The round housing of a robot's core drill gets scraped where it faces up and outward. It needs a guard that can be replaced without touching the housing.

Interfaces, with z measured forward from the back of the housing's rear plate:

- The guard lies on a flat milled along the housing, 34 mm wide, 72 mm from the axis.
- Two M4 threads on the flat's centreline, at z 95 and z 260, through a wall of 10 mm.
- At z 283 a bulkhead stands 2 mm above the flat. The guard must end before it.
- Glancing knocks from rubble; no steady load.
- Nothing may catch on passing debris or cables.
- Hosed down. One a year.

A guard that is meant to be scraped should be cheap to replace: a flat strip of 6061, laser-cut, with two countersunk holes and a chamfer milled round its top.

It runs from z 75 to 280, which covers both threads and stops 3 mm short of the bulkhead. At 38 wide it overhangs the 34 mm flat by 2 on each side, so the flat's edges are covered too. The corners have a radius of 6, so that the chamfer of 5 can run round them.

The thickness is 6 mm. The M4 heads sink 2.2 mm and lie flush, where nothing can catch on them, and 3.8 mm of metal stays under them. An M4 × 16 screw then uses the full 10 mm of the housing's wall.

Flush heads alone aren't enough: with square edges and ends, the strip itself would be a step of 6 mm above the flat, and would catch. So its top edges have a chamfer of 5 mm at 45° all round, which leaves 1 mm upright and stays 9.5 mm clear of the screw heads. Debris and cables ride up the slope and over.

The model, in build123d:

```python
"""Rubbing strip. X is the housing's z, from the back of its rear plate; Z points outward, and Z = 0 lies on the flat."""

import math
from functools import cache
from build123d import *

def grid(xs, ys):
    return [(x, y) for x in xs for y in ys]


CLEARANCE = {2: 2.4, 2.5: 2.9, 3: 3.4, 4: 4.5, 5: 5.5, 6: 6.6, 8: 9, 10: 11}
COUNTERBORE = {3: 6.5, 4: 8, 5: 10, 6: 11, 8: 15}
SUNK_HEAD = 2.24  # ISO 10642, times the thread
STRIP_ZS = (75, 280)
STRIP_BOLT_ZS = (95, 260)


def top(points, z=0):
    """Seats that look up, at height z."""
    return [Pos(x, y, z) for x, y in points]


def outline(*corners):
    """A face through corners (x, y), or (x, y, radius) where it is rounded; a negative radius is a chamfer."""
    points, bends = [Vector(*c[:2]) for c in corners], []
    for k, corner in enumerate(corners):
        at, size = points[k], corner[2] if len(corner) > 2 else 0
        back, on = (points[k - 1] - at).normalized(), (points[(k + 1) % len(points)] - at).normalized()
        half = math.radians(back.get_angle(on)) / 2
        reach = size / math.tan(half) if size > 0 else -size
        crown = at + (back + on).normalized() * (size / math.sin(half) - size) if size > 0 else None
        bends.append((at + back * reach, crown, at + on * reach))
    edges = []
    for (start, crown, end), following in zip(bends, bends[1:] + bends[:1]):
        if start != end:
            edges.append(Edge.make_three_point_arc(start, crown, end) if crown else Edge.make_line(start, end))
        if end != following[0]:
            edges.append(Edge.make_line(end, following[0]))
    return Face(Wire(edges))


def plate(face, start, end, plane=Plane.XY, mode=Mode.ADD):
    """Extrudes a face between two heights over a plane."""
    extrude(plane.offset(start) * face, amount=end - start, dir=plane.z_dir, mode=mode)


def oblong(xs, ys, r=0):
    return outline((xs[0], ys[0], r), (xs[1], ys[0], r), (xs[1], ys[1], r), (xs[0], ys[1], r))


def hole(part, seats, steps, **record):
    """Sinks a hole of steps (diameter, depth) at each seat, and keeps it in the piece's hole table for the programs."""
    if not hasattr(part, "blank"):
        part.blank, part.holes = part.part, []
    lead = max(steps[0][0] / 4, 1) if "head" in record else 0  # a head's seat on a curved face opens above it
    corners = [(0, lead), (steps[0][0] / 2, lead), *((d / 2, -depth) for d, depth in steps[not lead:])]
    cutter = Solid.revolve(Plane.XZ * outline(*corners, *[(0, corners[-1][1])] * (corners[-1][0] > 0)), 360, Axis.Z)
    add([seat * cutter for seat in seats], mode=Mode.SUBTRACT)
    part.holes += [{"seat": seat, **record} for seat in seats]


def drill(part, seats, d, depth, reamed=False):
    hole(part, seats, [(d, 0), (d, depth)], d=d, depth=depth, reamed=reamed)


def clear(part, seats, m, depth, sunk=False, bored=0):
    """A screw's clearance hole: plain, countersunk, or counterbored so deep."""
    d = CLEARANCE[m]
    if sunk:
        head = SUNK_HEAD * m
        hole(part, seats, [(head, 0), (d, (head - d) / 2), (d, depth)], d=d, depth=depth, head=head, sunk=True)
    elif bored:
        hole(part, seats, [(COUNTERBORE[m], 0), (COUNTERBORE[m], bored), (d, bored), (d, depth)], d=d, depth=depth, head=COUNTERBORE[m], bored=bored)
    else:
        drill(part, seats, d, depth)


def finished(part):
    """The piece, with what the programs need: its shape before drilling, its turned section, its bends and its hole table."""
    piece = part.part
    piece.shop = {"blank": part.blank, "section": None, "folds": None, "holes": part.holes}  # a flat strip is neither turned nor bent
    return piece


@cache
def make_rubbing_strip():
    with BuildPart() as cover:
        plate(oblong(STRIP_ZS, (-19, 19), 6), 0, 6)
        chamfer(cover.faces().sort_by(Axis.Z)[-1].edges(), 5)  # debris and cables slide over it; the corners' radius must be larger
        clear(cover, top(grid(STRIP_BOLT_ZS, (0,)), 6), 4, 6, sunk=True)
    return finished(cover)


result = make_rubbing_strip()
```
